A robot's battery comes out through its chest, and this is the door: one person must open it by hand, with gloves on. Heights are from the floor, x from the middle, y is negative to the front.

The opening is 160 mm wide, from 1,146 to 1,387. The chest's face lies at y = -105 at height 1,118, -110 at 1,250, -98 at 1,378 and -71 at 1,422, and rounds back to the sides. Four sockets with 6 x 3 mm magnets at their floors, y = -98, sit at x = ±90 and heights 1,190 and 1,340. The lower ones are 11 mm wide. Above, one is 9.4 round, the other a level slot of 9.4 x 11. An 88 x 9 mm light at 1,117 stays visible. The neck's collar, 117 mm across, stands on top at 1,434. From 1,230 up, the padded shoulder straps of a breathing set lie over the chest from about x = ±100 outward; they can be slackened by hand. Splash and knocks; 60 a year.

The panel follows a doubly curved chest. A mould for 60 a year can't pay, so I print it in PA12 and paint it.

It is a 2.5 mm skin lying on the chest. It laps the opening by at least 24 mm below and 14 at the sides, so spray has no straight way in. Four 9 mm pegs reach into the sockets, each with a 6 x 3 mm magnet in its end. The close socket locates the panel with 0.2 mm of play a side, the slot stops it turning, and the lower pegs stand free, so a slightly warped print still fits. No tool or latch is needed. The straps lap the panel's side edges by about 2 mm at 1,230 and 10 at 1,400, so they are slackened and pushed aside first.

The panel's edges lie on the chest all round and stand only 2.5 mm proud, which gives a glove no hold against four magnets. So it has a pull loop of 25 mm aramid webbing, 160 mm long between two 4 mm rivets with washers, which are set after painting in holes at x = ±50 and height 1,210. There it bows out about 50 mm for the hand, and even hanging limp it stays above the light, whose top is at 1,122. The opening leaves room for flat rivet heads behind the skin, and the pull frees the lower magnets first, as they are the nearer ones.

The bottom edge is notched round the light with 0.3 mm of room. At the top, a 110 mm wide notch down to 1,408 keeps clear of the neck, and the edge ends blunt, where it would otherwise run out thin.

The part in FreeCAD (millimetres):

```python
"""Chest panel. The battery's lid: four pegs carry it, and a magnet in each holds it shut."""

import math
import FreeCAD as App
import Part
from FreeCAD import Vector

NECK_Z = 1520
WALL = 2.5
WRIST_LENGTH = 55
NECK_REACH, NECK_THICK = 60, 6  # neck bracket: from the axis to the foot's inner face, and the foot's thickness
FRAME_TOP = NECK_Z - (NECK_REACH + NECK_THICK) - WRIST_LENGTH
PEG_X = 90
PEG_Z = (1190, 1340)
PEG_Y = -98
PEG_D = 9
MAGNET = (6, 3)
LOOP_X, LOOP_Z, RIVET_HOLE = 50, 1210, 4.2  # the pull loop of 25 mm webbing hangs on two 4 mm rivets
LIGHT_Z, LIGHT_SIZE = 1117, (88, 9)
TORSO_ROWS = ((1074, 118, -102, 154, (48, 28), 34), (1118, 125, -105, 155, (62, 28), 34), (1250, 136, -110, 155, (80, 30), 34), (1330, 145, -109, 155, (88, 32), 36),
              (1378, 146, -98, 155, (84, 30), 38), (1403, 141, -85, 153, (70, 28), 40), (1422, 122, -71, 134, 48, 46), (1434, 90, -63, 102, 46, 46))
PANEL_LINE = ((90, 1111, 14), (101, 1200, 200), (106, 1300, 200), (112, 1450), (55, 1450), (55, 1408, 5))
PANEL_COLLAR = (104, -65, 39)  # the panel ends short of the torso's top, in a blunt edge: half width, front y, corner
X, Y, Z = Vector(1, 0, 0), Vector(0, 1, 0), Vector(0, 0, 1)
FAR = 500


def pins(places, d, length):
    """A cylinder from each place towards the front."""
    return Part.makeCompound([Part.makeCylinder(d / 2, length, place, Vector(0, -1, 0)) for place in places])


def block(xs, ys, zs):
    return Part.makeBox(xs[1] - xs[0], ys[1] - ys[0], zs[1] - zs[0], Vector(xs[0], ys[0], zs[0]))


def outline(points):
    """A face through corners (u, v), or (u, v, radius) where they are rounded."""
    corners = []
    for before, p, after in zip([points[-1], *points], points, [*points[1:], points[0]]):
        c = Vector(p[0], p[1], 0)
        if len(p) == 2:
            corners.append((c,))
            continue
        u = (Vector(before[0], before[1], 0) - c).normalize()
        v = (Vector(after[0], after[1], 0) - c).normalize()
        half = u.getAngle(v) / 2
        reach = p[2] / math.tan(half)
        middle = c + (u + v).normalize() * (p[2] / math.sin(half) - p[2])
        corners.append((c + u * reach, middle, c + v * reach))
    edges = []
    for corner, following in zip(corners, [*corners[1:], corners[0]]):
        if len(corner) == 3:
            edges.append(Part.Arc(*corner).toShape())
        edges.append(Part.LineSegment(corner[-1], following[0]).toShape())
    return Part.Face(Part.Wire(edges))


def oblong(us, vs, radius):
    return outline([(u, v, radius) for u, v in ((us[0], vs[0]), (us[1], vs[0]), (us[1], vs[1]), (us[0], vs[1]))])


def both_sides(points):
    """The right half of a symmetric outline, with its left half."""
    return [*points, *[(-p[0], *p[1:]) for p in points[::-1]]]


def slab(axis, face, span):
    """Extrudes an outline along Y or Z, from one coordinate to the other."""
    way = {"Y": Y, "Z": Z}[axis]
    if axis == "Y":
        face = face.rotated(Vector(0, 0, 0), X, 90)
    return face.translated(way * span[0]).extrude(way * (span[1] - span[0]))


def corner_edge(a, c, b, full):
    """The corner c, rounded from a to b."""
    curve = Part.BezierCurve()
    curve.setPoles([a, a + (c - a) * full, b + (c - b) * full, b])
    return curve.toShape()


def section(full, z, x0, x1, y0, y1, fx, fy, bx, by):
    """A rounded oblong at height z; full is 0.55 for corners that are quarter ellipses, more for fuller ones."""
    flat = min(3, (x1 - x0) / 12)  # the least that is left between two corners
    fx, bx = (max(min(r, (x1 - x0 - flat) / 2), 0.4) for r in (fx, bx))
    fy, by = (max(r * min(1, (y1 - y0 - flat) / (fy + by)), 0.4) for r in (fy, by))
    corners = [((x1 - fx, y0), (x1, y0), (x1, y0 + fy)), ((x1, y1 - by), (x1, y1), (x1 - bx, y1)), ((x0 + bx, y1), (x0, y1), (x0, y1 - by)), ((x0, y0 + fy), (x0, y0), (x0 + fx, y0))]
    corners = [[Vector(p[0], p[1], z) for p in corner] for corner in corners]
    edges = []
    for (a, c, b), following in zip(corners, [*corners[1:], corners[0]]):
        edges += [corner_edge(a, c, b, full), Part.LineSegment(b, following[0]).toShape()]
    return Part.Wire(edges)


def faired(rows, count=200):
    """Many rows at even steps, on curves that pass through the given ones and never overshoot them."""
    pair = lambda v, sign=1: v if isinstance(v, tuple) else (sign * v, v)
    rows = [(z, *pair(x, -1), y0, y1, *pair(f), *pair(b)) for z, x, y0, y1, f, b in rows]
    steps = [math.hypot(b[0] - a[0], max(abs(v - u) for u, v in zip(a[1:5], b[1:5]))) for a, b in zip(rows, rows[1:])]
    rates = [[(v - u) / h for u, v in zip(a, b)] for a, b, h in zip(rows, rows[1:], steps)]
    slopes = [rates[0], *([2 * p * q / (p + q) if p * q > 0 else 0 for p, q in zip(a, b)] for a, b in zip(rates, rates[1:])), rates[-1]]
    out = []
    for i in range(count + 1):
        s, k = i * sum(steps) / count, 0
        while k < len(steps) - 1 and s > steps[k]:
            s, k = s - steps[k], k + 1
        t, h = s / steps[k], steps[k]
        out.append([(1 + 2 * t) * (1 - t) ** 2 * a + t * (1 - t) ** 2 * h * p + t * t * (3 - 2 * t) * b + t * t * (t - 1) * h * q for a, b, p, q in zip(rows[k], rows[k + 1], slopes[k], slopes[k + 1])])
    return out


def body(rows, wall=0.0, full=0.5523):
    """A smooth solid through rows. A negative wall grows it."""
    fine, moved = faired(rows), []
    for a, row, b in zip([fine[0], *fine], fine, [*fine[1:], fine[-1]]):
        inward = [wall * math.hypot(1, (b[i] - a[i]) / (b[0] - a[0])) for i in range(1, 5)]
        moved.append([row[0], *[v + w * sign for v, w, sign in zip(row[1:5], inward, (1, -1, 1, -1))], *[r - wall for r in row[5:9]]])
    count = 2 * len(rows) + 2
    picked = [moved[round(k * (len(moved) - 1) / count)] for k in range(count + 1)]
    return Part.makeLoft([section(full, *r) for r in picked], True, False, False, 8)


TORSO_TOP = TORSO_ROWS[-1][0]
PEGS = [Vector(s * PEG_X, PEG_Y, z) for z in PEG_Z for s in (1, -1)]
LOOP_RIVETS = [Vector(s * LOOP_X, PEG_Y, LOOP_Z) for s in (1, -1)]

pegs = pins(PEGS, PEG_D, 20)
pegs = pegs.cut(pins(PEGS, MAGNET[0] + 0.1, MAGNET[1]))
pegs = pegs.common(body(TORSO_ROWS, -1))

part = body(TORSO_ROWS, -WALL)
part = part.common(block((-FAR, FAR), (-FAR, -2), (LIGHT_Z - 20, TORSO_TOP - 2)))
part = part.cut(body(TORSO_ROWS))
part = part.common(slab("Y", outline(both_sides(PANEL_LINE)), (-FAR, 0)))
part = part.cut(slab("Z", oblong((-PANEL_COLLAR[0], PANEL_COLLAR[0]), (PANEL_COLLAR[1], FAR), PANEL_COLLAR[2]), (FRAME_TOP, TORSO_TOP)))
part = part.cut(slab("Y", oblong((-LIGHT_SIZE[0] / 2 - 0.3, LIGHT_SIZE[0] / 2 + 0.3), (LIGHT_Z - 20, LIGHT_Z + LIGHT_SIZE[1] / 2 + 0.3), 2), (-FAR, 0)))
part = part.cut(pins(LOOP_RIVETS, RIVET_HOLE, 20))
part = part.fuse(pegs).removeSplitter()

result = part
Part.show(result)
```
